Background: a 16 mm pneumatic cylinder lifts a pick head, and this part holds it to an upright frame plate.

Datum: the cylinder's axis, 14 mm in front of the plate, and the shoulder at the barrel's lower end.
- The nose below the shoulder is M10 x 1, 8 mm long, with a nut 3 mm thick and 14 mm across flats.
- The barrel above the shoulder is 20 mm in diameter, with a 0.7 mm chamfer on the shoulder's rim.
- The plate has two M4 threads, 16.5 mm either side of the axis and 10 mm above the shoulder.
- The cylinder pushes and pulls with up to 127 N along its axis at every pick.
- The rod's end floats, so the axis may lean by 1°.
- Dry indoor air; 200 a year at low cost.

A lean of 1° is allowed, so a bent bracket will do and I need not mill an angle. I laser-cut it from 2.5 mm stainless 304 and bend it once, with a 2.5 mm inside radius.

The barrel leaves 4 mm to the plate. The flange lies in that gap and keeps 1.5 mm clear. It runs up beside the barrel, so the screws sit on either side of it. The upright's flat begins 5 mm from the plate, and the chamfer ends the shoulder's flat at 4.7 mm. The shoulder so rides 0.02 mm up the bend, which leans the axis by less than 0.1°.

The load works on the flange at a lever of 12.75 mm: 127 x 12.75 = 1,620 N mm. On the 33 mm neck that gives 47 MPa, well under the yield of 304.

The neck is narrower than the 42 mm flange, and the flange's ears start 1 mm past the bend, so the bend line runs out cleanly. The upright ends in a 10 mm radius round the 10.2 mm hole, which gives the nut a full seat.

CAD program (CadQuery, mm):

```python
"""Cylinder foot.

x runs from the cylinder's axis, y up from the upright's lower face, which lies 2.5 below the shoulder,
and z from the plate's face, so that the axis lies at z = 14.
"""

from math import acos, atan2, cos, hypot, pi, sin
import cadquery as cq

CLEAR = {2: 2.4, 3: 3.4, 4: 4.5, 5: 5.5}
PLATE_Z = 29
LIFT_Z = 15
FOOT_W, FOOT_NECK_W, FOOT_HEAD_R, FOOT_PITCH, FOOT_R = 42, 33, 10, 33, 2
FOOT_T, FOOT_BEND_R = 2.5, 2.5
FOOT_L, FOOT_HOLE_Y, FOOT_BORE = 19, 12.5, 10.2
FOOT_RISE = PLATE_Z - LIFT_Z
FOOT_OUTER_R = FOOT_BEND_R + FOOT_T


def foot_upright():
    """Seen along the cylinder; y runs from the face on the frame plate."""
    reach = hypot(FOOT_NECK_W / 2, FOOT_RISE - FOOT_OUTER_R)
    touch = atan2(FOOT_OUTER_R - FOOT_RISE, FOOT_NECK_W / 2) + acos(FOOT_HEAD_R / reach)
    x, y = FOOT_HEAD_R * cos(touch), FOOT_RISE + FOOT_HEAD_R * sin(touch)
    return (
        cq.Workplane("XZ")
        .moveTo(-x, y)
        .lineTo(-FOOT_NECK_W / 2, FOOT_OUTER_R)
        .lineTo(FOOT_NECK_W / 2, FOOT_OUTER_R)
        .lineTo(x, y)
        .threePointArc((0, FOOT_RISE + FOOT_HEAD_R), (-x, y))
        .close()
        .moveTo(0, FOOT_RISE)
        .circle(FOOT_BORE / 2)
        .extrude(-FOOT_T)
    )


def foot_flange(start):
    """y runs from the upright's outer face."""
    return (
        cq.Workplane("XY")
        .moveTo(0, (start + FOOT_L) / 2)
        .rect(FOOT_W, FOOT_L - start)
        .extrude(FOOT_T)
        .edges("|Z")
        .fillet(FOOT_R)
        .faces(">Z")
        .workplane(origin=(0, FOOT_HOLE_Y, 0))
        .rarray(FOOT_PITCH, 1, 2, 1)
        .hole(CLEAR[4])
    )


def foot_bend(end):
    """The bend and the short neck that joins it to the flange."""
    outer = FOOT_OUTER_R * (1 - cos(pi / 4))
    inner = FOOT_OUTER_R - FOOT_BEND_R * cos(pi / 4)
    return (
        cq.Workplane("YZ")
        .moveTo(end, 0)
        .lineTo(FOOT_OUTER_R, 0)
        .threePointArc((outer, outer), (0, FOOT_OUTER_R))
        .lineTo(FOOT_T, FOOT_OUTER_R)
        .threePointArc((inner, inner), (FOOT_OUTER_R, FOOT_T))
        .lineTo(end, FOOT_T)
        .close()
        .extrude(FOOT_NECK_W / 2, both=True)
    )


flange_y = FOOT_OUTER_R + 1
result = foot_flange(flange_y).union(foot_bend(flange_y)).union(foot_upright())
```
